The moving nose of a walking toy pig, with two nostrils. A rod inside the head carries it and moves it 2.5 mm in and out; a child can press it in further. 60,000 a year.

Distances run forward from the flat plate on the rod's end, with the nose out; heights are from the axis of the plate's 2.5 mm hole.
- The nose is fixed to that plate, which is reached from behind.
- It slides through an egg-shaped window in the face: 37.6 mm wide, 14.3 above the axis and 13.3 below, widest 2 mm below the axis.
- Each side of the head has two notched ribs. Their shoulders lie 3.4 mm ahead of the plate, outside the window, and 1.2 mm behind it. The rear shoulders start 16.5 mm from the middle at 4.5 below the axis, and 14.8 mm at 6 above. From there each notch runs 3.8 mm outward.
- These shoulders, not the rod, must take a 50 N press. They must also keep the nose from being pulled out.

The nose must slide freely, stay in the face and pass a hard press to the head. I mould it in ABS as a hollow cup with a 1.5 mm face and sides of about 1.2 mm.

The base is 37 x 27 mm, which leaves 0.3 mm all round in the window. The sides taper to 34.6 x 24.7 mm at the face, so the cup leaves its mould easily. The front edge has a 2.2 mm radius.

A flange round the rear stands out 1.4 mm, so it is wider than the window by 1.1 mm a side and can't be pulled through. It is 1.3 mm thick. Between shoulders 4.6 mm apart that leaves 0.4 mm forward and 2.9 mm back, enough for the 2.5 mm stroke.

A central boss, 4.6 mm across at its end, reaches 1.7 mm behind the flange to meet the plate. Its pilot hole takes a 2.3 mm tapping screw from behind. The nostrils are blind pockets 5 mm deep with their own 1.3 mm floors, so nothing opens into the head.

The nostrils' middles lie 7.8 mm from the middle of the nose. At 6.7 mm the boss would touch their cups at the inside of the face, and 3 mm further back the slit between them would be only 0.3 mm wide, so the mould's steel would end there in a feather edge that soon breaks. At 7.8 mm that steel is about 1.1 mm thick at its thinnest, which also leaves room for the fillets at the roots of boss and cups.

CAD program (FreeCAD, mm):

```python
"""Snout. z is up and it faces -y; the front of the rod's plate is at y = -69.2, and the axis of its hole at x = 0, z = 71."""

import math
import FreeCAD as App
import Part
from FreeCAD import Vector

WALL, HEAD_WALL = 1.5, 1.2  # the head overhangs the front feet, so it is kept light
WALL_R, BOSS_R, RIB_R = 0.75, 0.6, 0.4  # inside corners: of the cup, at the nostrils, and at the roots of flange and screw boss
SNOUT_Z, SNOUT_FACE_Y, SNOUT_BACK_Y = 71, -86, -72.2
SNOUT_FACE, SNOUT_BASE = (17.3, 12.5, 12.2), (18.5, 14, 13)  # half width, height above and below the axis
SNOUT_CHEEK = 2
SNOUT_EDGE_R = 2.2
SNOUT_FLANGE, SNOUT_FLANGE_T = 1.4, 1.3
NOSTRIL_X, NOSTRIL_Z, NOSTRIL, NOSTRIL_DEPTH = 7.8, 70.4, (3.1, 4.8), 5  # so far out that the mould's steel between cups and screw boss is 1 mm thick
SMALL_SCREW = 2.3
PILOT = 0.8
ROD_PLATE_Y = (-69.2, -67.4)

FRONT, BACK = Vector(0, -1, 0), Vector(0, 1, 0)


def inner_edges(shape, y):
    """The edges of all openings and roots in the flat faces at y."""
    return [e for face in shape.Faces if abs(face.CenterOfMass.y - y) < 1e-4
            for wire in face.Wires if not wire.isSame(face.OuterWire)
            for e in wire.Edges]


def footed(solid, wall_y, radius):
    """A boss or rib that stands on the plane of a flat wall, with a fillet all round its root."""
    slab = Part.makeBox(400, 1, 400, Vector(-200, wall_y - 1, -200))
    both = solid.fuse(slab)
    return both.makeFillet(radius, inner_edges(both, wall_y)).cut(slab)


def blunt(solid, way, radius):
    """A core or boss with the edges of its end toward way rounded."""
    end = max(solid.Faces, key=lambda face: face.CenterOfMass.dot(way))
    return solid.makeFillet(radius, end.Edges)


def snout_outline(sizes, y, more=0):
    """The snout's egg-shaped section."""
    half, above, below = (s + more for s in sizes)
    centre = Vector(0, y, SNOUT_Z - SNOUT_CHEEK)
    arcs = [Part.Ellipse(centre + Vector(way * half, 0, 0), centre + Vector(0, 0, way * high), centre).toShape(0, math.pi)
            for high, way in ((above + SNOUT_CHEEK, 1), (below - SNOUT_CHEEK, -1))]
    return Part.Wire(arcs)


def nostril_outline(x, y, more):
    centre = Vector(x, y, NOSTRIL_Z)
    ellipse = Part.Ellipse(centre - Vector(0, 0, NOSTRIL[1] + more), centre - Vector(NOSTRIL[0] + more, 0, 0), centre)
    return Part.Wire([ellipse.toShape()])


def nostrils(more, y0, y1):
    return [Part.makeLoft([nostril_outline(x, y0, more), nostril_outline(x, y1, more - 0.1 * (y1 - y0))], True, True)
            for x in (-NOSTRIL_X, NOSTRIL_X)]


boss = Vector(0, ROD_PLATE_Y[0], SNOUT_Z)
reach, inside = ROD_PLATE_Y[0] - SNOUT_FACE_Y, SNOUT_FACE_Y + WALL

snout = Part.makeLoft([snout_outline(SNOUT_FACE, SNOUT_FACE_Y), snout_outline(SNOUT_BASE, SNOUT_BACK_Y)], True, True)
snout = blunt(snout, FRONT, SNOUT_EDGE_R)
flange = Part.Face(snout_outline(SNOUT_BASE, SNOUT_BACK_Y, SNOUT_FLANGE)).extrude(Vector(0, SNOUT_FLANGE_T, 0))
snout = snout.fuse(flange).removeSplitter()
snout = snout.makeFillet(RIB_R, inner_edges(snout, SNOUT_BACK_Y))

room = Part.makeLoft([snout_outline(SNOUT_FACE, SNOUT_FACE_Y + WALL, -HEAD_WALL),
                      snout_outline(SNOUT_BASE, SNOUT_BACK_Y + 2, -HEAD_WALL + 0.2)], True, True)
snout = snout.cut(blunt(room, FRONT, WALL_R))

cups = [footed(blunt(cup, BACK, BOSS_R + HEAD_WALL), inside, BOSS_R)
        for cup in nostrils(1.2, SNOUT_FACE_Y + 1, SNOUT_FACE_Y + NOSTRIL_DEPTH + 1.3)]
snout = snout.fuse(cups).removeSplitter()
snout = snout.fuse(footed(Part.makeCone(2.3, 2.5, reach - 1, boss, FRONT), inside, RIB_R)).removeSplitter()

cores = [blunt(core, BACK, BOSS_R) for core in nostrils(0, SNOUT_FACE_Y - 0.5, SNOUT_FACE_Y + NOSTRIL_DEPTH)]
snout = snout.cut(cores)
snout = snout.makeFillet(0.6, inner_edges(snout, SNOUT_FACE_Y))
snout = snout.cut(Part.makeCone(PILOT * SMALL_SCREW / 2 + 0.05, PILOT * SMALL_SCREW / 2 - 0.08, reach - WALL - 1, boss, FRONT))

result = snout
Part.show(result)
```
